- A pad on the right of a hand-held control, where the fingers close round it. The hand should find it without looking.
- Datum: the centre of the handset's back face; X to the right, Y toward the lead, Z toward the user.
- Handset: 26 mm thick, 134 long, its sides widening from 38 mm at the bottom to 45 at the top, with a 5 mm bevel round the face.
- Seat: a recess 0.8 mm deep that runs from the face over the bevel and down the side to z = 13.35. Seen from the front, its inner edge runs from (9.35, −55.15) to (9.35, −13.85), then slants outward to (25, 12.15).
- Held by glue; loaded by the hand only.
- Wiped with disinfectant. 100 a year.

A flush pad would only be seen. This one stands 0.6 mm above the handset, so the hand feels its edge, and with the 0.8 mm recess it is 1.4 mm thick.

It is one shell that follows the face, the bevel and the side. Wrapping round the bevel locates it in two directions while the glue sets. Its edges stay 0.15 mm inside the recess, and 0.1 to 0.2 mm along the slant, which lets it drop in without trimming.

I sinter it from PA12 powder and dye it dark grey. A soft rubber pad would grip better, but its curved shape would call for a mould. The blasted surface is slightly rough, and the hard plastic can be wiped.

The model, in CadQuery:

```python
"""Right grip."""

import cadquery as cq

LIP = (1.4, 2.5)
HANDSET_L = 134
HANDSET_W = (38, 45)
HANDSET_T = 26
HANDSET_SPLIT = 11
HANDSET_BEVEL = 5
GRIP, GRIP_PROUD, GRIP_SUNK = [(9.5, -55), (25, -55), (25, 12), (9.5, -14)], 0.6, 0.8


def handset_body(inset):
    low, high, end = HANDSET_W[0] / 2 - inset, HANDSET_W[1] / 2 - inset, HANDSET_L / 2 - inset
    return (
        cq.Workplane("XY", origin=(0, 0, inset))
        .polyline([(-low, -end), (low, -end), (high, end), (-high, end)])
        .close()
        .extrude(HANDSET_T - 2 * inset)
        .faces(">Z")
        .edges()
        .chamfer(HANDSET_BEVEL - 0.6 * inset)
    )


grip_zone = (
    cq.Workplane("XY", origin=(0, 0, HANDSET_SPLIT + LIP[1]))
    .polyline(GRIP)
    .close()
    .extrude(HANDSET_T)
)

pad = handset_body(-GRIP_PROUD).cut(handset_body(GRIP_SUNK)).intersect(grip_zone)

result = pad
```
